- It closes the lower end of a 25 mm pneumatic cylinder and lets in the air that clamps.
- Datum: joint face with the barrel, z = 0; cylinder axis; x to the front.
- The barrel is 39 x 31 outside. An O-ring, 22 x 1.5, seals in its bore.
- Three M3 tie rods at (14.5, ±4.2) and (−14.5, 4.2), ending at z = −13.5, with nuts 2.4 high that a socket must reach.
- A 13 mm spacer stands on the inner face, on a 10 mm peg 5 long, pressed in.
- M5 port on the rear face, with a 9.5 mm flat for its washer.
- Switches slide into the barrel from below, 6 to 15 mm either side of the middle, within 4.2 mm of both side faces.
- Load: 6 bar, 295 N.
- 1,500 a year.

The port's washer sets the thickness: 9.5 mm, with the port at mid-height. The cover is milled from 6061-T6 plate and anodised; spigot, groove and holes come from one set-up, so the spigot is true to the rod holes.

The spigot is 24.92 wide and 4 high, with a 2 mm O-ring groove between two 1 mm lands. The air enters from the rear and turns up through a 3 mm riser 8.5 mm behind the axis. That clears the spacer's rim by 0.56 mm, so the spacer cannot cover it. The port lies 1 mm off the middle, for a 1 mm wall to the rear tie rod.

The nuts sit in spot faces only 0.9 deep. They stand 1.5 mm proud, so a socket grips them; 9 mm counterbores, to let a socket in, would leave 0.5 mm to the cover's face, and the two front ones would run together. Four notches, 9 wide and 4.2 deep, let switches and leads pass.

The model, in build123d:

```python
"""End cover. z = 0 is its outer face; the joint face with the barrel is at z = 9.5."""

import math
from build123d import *

SLIP = 0.08  # spigots and anodised seats, off the shaft
LEAD_IN = 0.3
PITCH = {3: 0.5, 4: 0.7, 5: 0.8, 6: 1.0}
DRILL_POINT = 140
WIDTH, DEPTH, EDGE = 31, 39, 1
COVER_T = 9.5
BORE = 25
TIE_X = 14.5
TIE_CLEAR = 3.4
TIE_Y = 4.2
TIE_RODS = [(TIE_X, -TIE_Y), (TIE_X, TIE_Y), (-TIE_X, TIE_Y)]
NUT_SEAT = 7
NUT_SEAT_H = 0.9
PORT_M = 5  # M5 air port in the rear face, with a flat of 9.5 for its sealing washer (ISO 16030)
COVER_PORT_Z = COVER_T / 2
PORT_Y = -1  # off the middle, for a wall to the rear tie rod
PORT_THREAD = 5.7
COVER_PORT_DRILL, RISER_X, RISER_D = 12.5, -8.5, 3
NOTCH_X, NOTCH_W, NOTCH_H = 10.5, 9, 4.2  # in the cover, where the switches enter their slots
SPIGOT_H = 4
ORING_ROOT = 22.5
ORING_GROOVE = 2
SPACER_PEG_D = 10
SPACER_HOLE = 6


def drilled(at, into, d, depth, thread=0):
    """The room of a blind hole with its drill point; with thread, d is the thread's size and that much of it is tapped."""
    r = (d - PITCH[d] if thread else d) / 2
    mouth = [(d / 2, 0), (d / 2, thread), (r, thread)] if thread else [(r, 0)]
    point = r / math.tan(math.radians(DRILL_POINT / 2))
    with BuildPart(mode=Mode.PRIVATE) as hole:
        with BuildSketch(Plane.XZ) as section:
            Polygon((0, 0), *mouth, (r, depth), (0, depth + point), align=None)
        revolve(section.sketch, Axis.Z)
    return Plane(at, z_dir=into) * hole.part


def lead_in(at, into, d, size=LEAD_IN):
    """The room of a chamfer at a hole's mouth."""
    return Solid.make_cone(d / 2 + size, d / 2 - size, 2 * size, Plane(at, z_dir=into))


def body_section():
    with BuildSketch(mode=Mode.PRIVATE) as sketch:
        Rectangle(DEPTH, WIDTH)
        chamfer(sketch.vertices(), EDGE)
    return sketch.sketch


def cover_outline():
    with BuildSketch(mode=Mode.PRIVATE) as sketch:
        add(body_section())
        with GridLocations(2 * NOTCH_X, WIDTH, 2, 2):
            Rectangle(NOTCH_W, 2 * NOTCH_H, mode=Mode.SUBTRACT)
    return sketch.face()


top, r, land = COVER_T + SPIGOT_H, (BORE - SLIP) / 2, (SPIGOT_H - ORING_GROOVE) / 2
with BuildPart() as piece:
    extrude(cover_outline(), COVER_T)
    with BuildSketch(Plane.XZ):
        Polygon((0, COVER_T), (r, COVER_T), (r, COVER_T + land), (ORING_ROOT / 2, COVER_T + land), (ORING_ROOT / 2, top - land), (r, top - land),
                (r, top - LEAD_IN), (r - LEAD_IN, top), (0, top), align=None)
    revolve(axis=Axis.Z)
    with Locations(*[Plane((x, y, 0), z_dir=(0, 0, -1)) for x, y in TIE_RODS]):
        CounterBoreHole(TIE_CLEAR / 2, NUT_SEAT / 2, NUT_SEAT_H, COVER_T)
    add(drilled((0, 0, top), (0, 0, -1), SPACER_PEG_D, SPACER_HOLE), mode=Mode.SUBTRACT)
    add(lead_in((0, 0, top), (0, 0, -1), SPACER_PEG_D), mode=Mode.SUBTRACT)
    # The closing air comes in from the rear and rises beside the spacer
    add(drilled((-DEPTH / 2, PORT_Y, COVER_PORT_Z), (1, 0, 0), PORT_M, COVER_PORT_DRILL, PORT_THREAD), mode=Mode.SUBTRACT)
    add(drilled((RISER_X, PORT_Y, top), (0, 0, -1), RISER_D, top - COVER_PORT_Z), mode=Mode.SUBTRACT)

result = piece.part
```
